A moulded polyester half-ring is screwed to an alternator's rotor. This part gives one screw its thread and is moulded into the half-ring. Heights are from the rotor face, on the screw's axis.

- An M6 × 1 screw comes through a 6.6 mm hole in the rotor and reaches up 9 mm.
- Tightened to 9 N m, it clamps about 7,500 N. The part must seat on the rotor itself, so that the resin is not clamped.
- Spin adds 650 N sideways.
- The part is earthed. A live plate lies 26 mm up; keep at least 5.5 mm from it.
- The resin boss around it is 18 mm in diameter.
- Liquid resin surrounds the part above the rotor face during moulding and must not reach the thread.
- 16,000 are needed each year.

Resin must stay out of the thread, so the hole is blind. Full thread runs 9 mm deep, the tap goes to 11.5 mm and the drill to 13 mm plus its point. In a 16 mm length that leaves 1.5 mm of solid end. The top is then 10 mm below the live plate.

The part is turned from C360 brass bar, which cuts and taps freely. Its 11 mm diameter leaves about 3.5 mm of resin in the boss. The end face, less the 6.6 mm chamfered mouth, has 61 mm², so 7,500 N presses it with 123 MPa, well under the brass's yield of about 310 MPa.

A knurl stops it turning under the screw's torque. A groove 2 mm wide and 1 mm deep at mid-height locks it against pulling out. The 650 N side load spreads over 11 × 16 mm, an average of 3.7 MPa on the resin.

The part in build123d (millimetres):

```python
"""Rotor insert. Takes a screw from the exciter rotor; blind, to keep the resin out."""

from math import radians, tan
from build123d import *

INSERT_D, NECK_DEPTH, NECK_W, BRASS_CHAMFER = 11, 1, 2, 0.3
INSERT_H, INSERT_THREAD, INSERT_PITCH, INSERT_DEPTH = 16, 6, 1, 9  # M6 x 1, ISO 261, full thread for a rotor screw
INSERT_TAPPED = INSERT_DEPTH + 2.5 * INSERT_PITCH  # with the tap's lead
INSERT_DRILLED = INSERT_TAPPED + 1.5 * INSERT_PITCH
UP = (Align.CENTER, Align.CENTER, Align.MIN)


def anchor(d, height):
    """The outside of a brass part: knurled against turning and necked against pulling out."""
    with BuildPart() as part:
        Cylinder(d / 2, height, align=UP)  # the knurl is drawn plain
        with BuildSketch(Plane.XY.offset((height - NECK_W) / 2)):
            Circle(d / 2)
            Circle(d / 2 - NECK_DEPTH, mode=Mode.SUBTRACT)
        extrude(amount=NECK_W, mode=Mode.SUBTRACT)
    return part.part


bored = True

with BuildPart() as insert:
    add(anchor(INSERT_D, INSERT_H))
    if bored:
        major, core = INSERT_THREAD / 2, (INSERT_THREAD - INSERT_PITCH) / 2
        with BuildSketch(Plane.XZ):
            Polygon((0, 0), (major + BRASS_CHAMFER, 0), (major, BRASS_CHAMFER), (major, INSERT_TAPPED), (core, INSERT_TAPPED),
                    (core, INSERT_DRILLED), (0, INSERT_DRILLED + core / tan(radians(59))), align=None)
        revolve(mode=Mode.SUBTRACT)

result = insert.part
```
